It closes the low-pressure end of a pneumatic cylinder that lies in a box-section boom. Datum: the barrel's axis and end face; x to the right and y up, seen from the barrel.

- Barrel: 80 mm bore, 86 mm outside.
- Four M6 tie bolts at (±34, ±44) pull cap and barrel together.
- A rubber buffer, 50 mm in diameter with a 25 mm M10 stud, sits centrally inside and takes 2.5 kN from the piston.
- Air enters from a G1/8 fitting at (18, 48), on the barrel's side, and leaves by a G1/4 relief valve at (0, -26) on the outer face. The buffer must not cover either way. Pressure: 0.05 MPa.
- The boom is 89 x 115 mm inside and ends 30 mm beyond the datum. Two M6 screws come up through its floor at x = ±9, 10 mm beyond the datum.
- 150 a year.

Everything meets in one block, so I mill it from 6061 plate. Its body is 88 x 114 x 30 mm. It slides into the boom with 0.5 mm on each side, rests on the floor and ends flush with the tip.

A 79.8 mm spigot, 14 mm long, centres the barrel. Its groove has a 76 mm root, which squeezes a 2.5 mm O-ring by 0.5 mm, or 20%. The buffer's 2.5 kN goes to the tie bolts at 625 N each, little for M6 threads 14 mm deep.

The inlet lies outside the barrel, so its air turns two corners: in from the fitting, down a cross drilling, and out through a 5 mm hole in the spigot. An M8x1 plug closes the cross drilling. This hole and the 8 mm outlet both open outside the buffer's free outline; the outlet clears it by only 0.5 mm, so a squeezed buffer may partly cover it for as long as the piston presses on it. As drawn, the cap therefore misses the need to keep both ways uncovered; the inlet's hole, 2.5 mm clear, isn't safe from the bulging rubber either. A slot 8 mm wide and 3 mm deep must be milled into the spigot's face from each hole straight out to the rim, beyond the bulge. Its 24 mm² is more than the 5 mm hole's 20 mm², and 2.6 mm of metal remains between slot and O-ring groove.

The part in CadQuery (millimetres):

```python
"""Tail cap."""

import cadquery as cq

Y = cq.Vector(0, 1, 0)
Z = cq.Vector(0, 0, 1)
SIDES = (-1, 1)
# Threads: d, pitch, core
M6 = (6, 1, 5)
M10 = (10, 1.5, 8.5)
M8_FINE = (8, 1, 7)
G18 = (9.728, 0.907, 8.8)
G14 = (13.157, 1.337, 11.8)


def bore(at, along, d, depth):
    """A round cutter that starts at a point and runs along a direction."""
    return cq.Workplane(cq.Plane(origin=at, normal=along)).circle(d / 2).extrude(depth)


def tapped(at, along, thread, depth, drilled=None):
    """A tapped hole. Unless its drilled depth is given, it is drilled three pitches past the thread."""
    d, pitch, core = thread
    return bore(at, along, core, drilled or depth + 3 * pitch).union(bore(at, along, d, depth))


HOUSING_W = 94
HOUSING_H = 120
HOUSING_WALL = 2.5
CUSHION_D, CUSHION_STUD = 50, 25  # takes the piston's full 2.5 kN at the end of its stroke
CAP_T = 30
SPIGOT_D = 79.8
SPIGOT_L = 14
ORING_GROOVE = (76, 5, 8.4)  # root diameter, from z, to z
CAP_FLOOR, CAP_HALF = HOUSING_WALL - HOUSING_H / 2, HOUSING_W / 2 - HOUSING_WALL - 0.5
CAP_TOP = -CAP_FLOOR - 1
STUD_IN = 12
TIE_BOLTS = [(s * 34, k * 44) for s in SIDES for k in SIDES]
VENT_AT = (0, -26)
RETURN_AT = (-18, 48)
RETURN_INLET = 24
RETURN_DEPTH = 20
PLUG_L = 8
FOOT_Y = 9
FOOT_HOLES = [tapped((s * FOOT_Y, CAP_FLOOR, -10), Y, M6, 15, 17.5) for s in SIDES]
TAIL_CAP_HOLES = [
    *[tapped((*p, 0), -Z, M6, STUD_IN + 2) for p in TIE_BOLTS],
    tapped((0, 0, SPIGOT_L), -Z, M10, CUSHION_STUD + 3),
    tapped((*VENT_AT, -CAP_T), Z, G14, 10, 13),
    bore((0, -CUSHION_D / 2 - 4.5, SPIGOT_L), -Z, 8, CAP_T + SPIGOT_L - 11),
]
TAIL_CAP_WAYS = [
    tapped((-RETURN_AT[0], RETURN_AT[1], 0), -Z, G18, 9),
    bore((-RETURN_AT[0], RETURN_AT[1], 0), -Z, 7, RETURN_DEPTH + 4.5),
    tapped((-RETURN_AT[0], CAP_TOP, -RETURN_DEPTH), -Y, M8_FINE, PLUG_L + 2, CAP_TOP - RETURN_INLET + 3),
    bore((-RETURN_AT[0], RETURN_INLET, SPIGOT_L), -Z, 5, SPIGOT_L + RETURN_DEPTH + 4.5),
    *FOOT_HOLES,
]

spigot = cq.Workplane("XY").circle(SPIGOT_D / 2).extrude(SPIGOT_L).faces(">Z").chamfer(1)

root_d, z0, z1 = ORING_GROOVE
groove = cq.Workplane("XY", origin=(0, 0, z0)).circle(41).circle(root_d / 2).extrude(z1 - z0)

cap = (
    cq.Workplane("XY")
    .center(0, (CAP_FLOOR + CAP_TOP) / 2)
    .rect(2 * CAP_HALF, CAP_TOP - CAP_FLOOR)
    .extrude(-CAP_T)
    .edges("|Z")
    .fillet(3)
    .union(spigot)
    .cut(groove)
)
for hole in TAIL_CAP_HOLES + TAIL_CAP_WAYS:
    cap = cap.cut(hole)

result = cap
```
